- A trim ring round the range sensor in a robot's chin. It finishes the hole and keeps fingers off the sensor.
- Datum: the chin's front face, on the sensor's axis, mm; depths run backward.
- Chin wall: printed nylon, 1 thick, with a round hole of 10.3.
- Sensor: case 4.9 x 2.5, centred on the axis, with its front 1.25 behind the face. It looks straight ahead in a widening cone, and the ring must not touch it.
- Small sound holes and a slot lie round it. Stay within a 20 mm circle.
- Fifty a year. No load; indoor dust and handling.

Nothing loads this ring, so its form follows the sensor's view and the hole. It is turned from aluminium 6061 bar in one chucking and anodised, which gives a crisp edge that printed nylon can't.

A spigot of 10 mm centres it in the hole. It is 1 mm long, as thick as the wall, so it ends 0.25 mm short of the sensor. A 15 mm flange covers the hole's edge and gives the glue a face to hold.

The opening is 4.8 mm, about the length of the sensor's case, and flares at 45° to 6.4 mm so that it widens with the view. In front of that the face is sunk 0.6 mm inside a raised rim, which takes the knocks. The ring stands out 1.2 mm, and its outer edge is rounded to 0.6 mm. The sensor still has to be tried behind it for stray reflections.

The model, in OpenSCAD:

```openscad
// Chin bezel. z = 0 is the chin's front face and z points forward, so the brief's depths are negative here.

$fn = 96;

wall = 1;
bezel_d = 15;
bezel_h = 1.2;
bezel_edge_r = 0.6;
bezel_spigot = 10;
bezel_inside = [[6.3, bezel_h], [5.8, 0.6], [3.2, 0.6], [2.4, -0.2]];

module profile() {
    edge = [for (a = [0 : 90 / 24 : 90])
        [bezel_d / 2 - bezel_edge_r + bezel_edge_r * cos(a),
         bezel_h - bezel_edge_r + bezel_edge_r * sin(a)]];

    polygon(concat(
        [[bezel_inside[3][0], -wall],
         [bezel_spigot / 2, -wall],
         [bezel_spigot / 2, 0],
         [bezel_d / 2, 0]],
        edge,
        bezel_inside
    ));
}

module bezel() {
    rotate_extrude() profile();
}

bezel();
```
